Under a simulator's 5 mm steel floor hangs a servo actuator that works the rudder controls above. It weighs 13 kg and twists its mounting with up to 430 Nm about an upright axis. Its flange is 150 mm square and 15 mm thick, with four 9 mm holes at ±60 mm from the axis both ways. A round nose on the flange, 98 mm across and 17 mm high, carries the slightly smaller output, which works through a 102 mm hole in the floor. The floor is too thin to hold the screws, so something on its underside must give the actuator a firm, flat seat. Eight are needed each year; the place is dry.

Four screws at 85 mm from the axis share 430 Nm, or about 1.3 kN each sideways. In the 5 mm floor they'd have only four turns of thread. A welded pad 15 mm thick cures that: an M8 × 25 screw through the 15 mm flange gets 10 mm of thread.

The pad is 160 mm square, 5 mm larger than the flange on every side, so its edge stays free for a weld to the floor. It also spreads the torque over a much longer weld than four bosses would.

The middle hole is 98.5 mm, a quarter of a millimetre clear of the nose all round, so it centres the actuator before the screws go in. S235 plate welds to the floor without fuss. The outline and the large hole are laser-cut, the four M8 holes drilled in a jig and tapped through.

The model, in build123d:

```python
"""Loader pad."""

import math
from typing import NamedTuple
from build123d import *

X, Y, Z = Vector(1, 0, 0), Vector(0, 1, 0), Vector(0, 0, 1)
THREAD = {3: (0.5, 2.5, 3.4), 4: (0.7, 3.3, 4.5), 5: (0.8, 4.2, 5.5), 6: (1, 5, 6.6), 8: (1.25, 6.8, 9), 10: (1.5, 8.5, 11),
          9.73: (0.907, 8.8, 10), 16: (2, 14, 17.5), 20: (1.5, 18.5, 21), 20.96: (1.814, 19, 22), 24: (2, 22, 24.5), 25: (1.5, 23.5, 26)}
LEAD_IN = 1
DRILL_POINT = 118
LOADER = dict(flange=150, flange_t=15, fix=60, body=120, long=225, nose=98, nose_h=25, out=96, out_h=35, bolts=[(35, 20), (20, 35)], screw=8)
LOADER_PAD_T = 15
UP = (Align.CENTER, Align.CENTER, Align.MIN)


def stand(at, z=Z, x=None):
    """A place with its z axis along z."""
    return Plane(Vector(at), z_dir=z, x_dir=x or (Y if abs(z.normalized().X) > 0.9 else z.cross(X).cross(z))).location


def corners(a, b):
    return [(a, b), (-a, b), (-a, -b), (a, -b)]


class Drilling(NamedTuple):
    at: Vector
    along: Vector
    d: float
    depth: float
    thread: float = 0
    thread_deep: float = 0
    through: bool = False
    reamed: bool = False


def tapped(points, along, size, deep, through=False):
    pitch, core, _ = THREAD[size]
    return [Drilling(Vector(p), along, core, deep if through else deep + 3 * pitch, size, deep, through) for p in points]


def on_top(points, z):
    return [(u, v, z) for u, v in points]


def cut_holes(holes):
    """Takes the holes out of the part that is being built; threads stand at their major diameter."""
    for hole in holes:
        with Locations(stand(hole.at, hole.along)):
            Cylinder(hole.d / 2, hole.depth, align=UP, mode=Mode.SUBTRACT)
            if hole.thread:
                Cylinder(hole.thread / 2, hole.thread_deep, align=UP, mode=Mode.SUBTRACT)
            if hole.reamed:
                Cone(hole.d / 2 + LEAD_IN, hole.d / 2, LEAD_IN, align=UP, mode=Mode.SUBTRACT)
            if not hole.through:
                with Locations((0, 0, hole.depth)):
                    Cone(hole.d / 2, 0, hole.d / 2 / math.tan(math.radians(DRILL_POINT / 2)), align=UP, mode=Mode.SUBTRACT)


def plate(outline, thick, holes=(), windows=(), radius=0):
    """A flat piece on z = 0 from the corners of its outline; windows are cut round holes (u, v, d)."""
    with BuildPart() as part:
        with BuildSketch() as sketch:
            with BuildLine():
                Polyline(*outline, close=True)
            make_face()
            if radius:
                fillet(sketch.vertices(), radius)
            for u, v, d in windows:
                with Locations((u, v)):
                    Circle(d / 2, mode=Mode.SUBTRACT)
        extrude(amount=thick, dir=Z)
        cut_holes(holes)
    return part.part


fixings = lambda unit: corners(unit["fix"], unit["fix"])
LOADER_PAD_HOLES = tapped(on_top(fixings(LOADER), LOADER_PAD_T), -Z, 8, LOADER_PAD_T, True)

half = LOADER["flange"] / 2 + 5

result = plate(corners(half, half), LOADER_PAD_T, LOADER_PAD_HOLES, [(0, 0, LOADER["nose"] + 0.5)], radius=8)
```
